- The work surface of a safety cabinet is made of four lift-out sections. Liquid spilled on it drips through the three joints. Below them is the used-air opening to the filters; this part leads the drips past it into the surrounding trough.
- Each joint is 1 mm wide and runs from back to front. The sections' folded edges, 2 mm thick, hang down on both sides of it to 43.5 mm above the trough floor.
- The part lies on a level, slotted guard whose top is 20 mm above the floor. The guard is closed for 69.5 mm under each joint. It is 1190 mm long, reaches from 204 to 412 mm from the cabinet's back, and stands loose on a front and a rear skirt outside the kerb, which is 1175 mm long and 15 mm high. It can slide 53 mm to either side, 9 mm back and 3 mm forward.
- Along the joint, measured from the cabinet's back: section legs up to 194 mm, a kerb round the air opening from 208.5 to 401.5 mm, further legs from 614 mm.
- Beyond the kerb, liquid may drop to the floor.
- Contact with cultures, water and 70% ethanol.
- 900 a year, three per cabinet.

A drip must be caught over the air opening and released outside its kerb. An open U with both ends free does this, and a cloth reaches all of it. It is 1.5 mm stainless 304, laser-cut and bent, and is welded to the guard so that both lift out together. The weld runs all round where they touch, so that no liquid creeps between them. Both are pickled and passivated after welding.

**Length.** It runs from 197 to 450 mm. The rear end has little choice: it must pass the kerb at 208.5 mm but stop before the legs at 194 mm. That leaves 11.5 mm beyond the kerb and 3 mm to the legs. As the guard can slide back by 9 mm, it is pushed forward against the kerb before the sections go in; then 8.5 mm and 6 mm are left. The front end then passes the kerb by 51.5 mm.

**Section.** Outside it is 30 mm wide and 12 mm high. The 27 mm inside leaves 11 mm on each side of the sections' dripping edges. Its rims stay 11.5 mm below those edges, so the sections never rest on it.

**Sideways hold.** The 11 mm hold only with the guard in the middle. On its skirts alone it can slide 53 mm sideways, 42 mm too far, and drips then fall through its slots. A wider channel is no cure: it would have to be 27 + 2 x 42 = 111 mm wide inside, and would cover slots, as the guard is closed for only 69.5 mm. So the guard's designer is asked for a tab at each end, of the guard's own 1.5 mm sheet, turned down to 5 mm above the floor within its length of 1190 mm. The tabs reach 10 mm below the kerb's top and stand (1190 - 2 x 1.5 - 1175) / 2 = 6 mm off its ends. That leaves 11 - 6 = 5 mm beside the dripping edges, so this channel keeps its width. It relies on the tabs and is not to be used on a guard without them.

It lies level. Liquid spreads along it and leaves at either end, but only once it stands some 2 to 3 mm deep. On 27 x 253 mm, 14 to 20 ml of water can thus stay behind, three quarters of it above the air opening, so the channel must be wiped out with 70% ethanol after every spill.

CAD program (build123d, mm):

```python
"""Spill channel. x counts from the cabinet's back, y from the middle of the joint, z from the guard's top, 20 mm above the trough floor."""

from itertools import pairwise
from build123d import *

SHEET = 1.5
CHANNEL_X = (197, 450)


def strip(path, width, t=SHEET, plane=Plane.XZ):
    """Adds sheet that is bent along a path, to an inside radius of one thickness. The metal lies left of the path."""
    face = [Vector(p) for p in path]
    left = [Vector(a.Y - b.Y, b.X - a.X).normalized() for a, b in pairwise(face)]
    back = [p + (m + n) * (t / (1 + m.dot(n))) for p, m, n in zip(face, left[:1] + left, left + left[-1:])]
    radii = [2 * t if m.cross(n).Z > 0 else t for m, n in pairwise(left)]
    with BuildSketch(plane) as section:
        Polygon(*face, *back[::-1], align=None)
        for corner, r in [*zip(face[1:], radii), *zip(back[1:], (3 * t - r for r in radii))]:
            fillet(section.vertices().sort_by_distance(corner)[0], r)
    extrude(section.sketch, width / 2, both=True)


x0, x1 = CHANNEL_X
with BuildPart() as p:
    strip([(-15, 12), (-15, 0), (15, 0), (15, 12)], x1 - x0, plane=Plane.YZ.offset((x0 + x1) / 2))

result = p.part
```
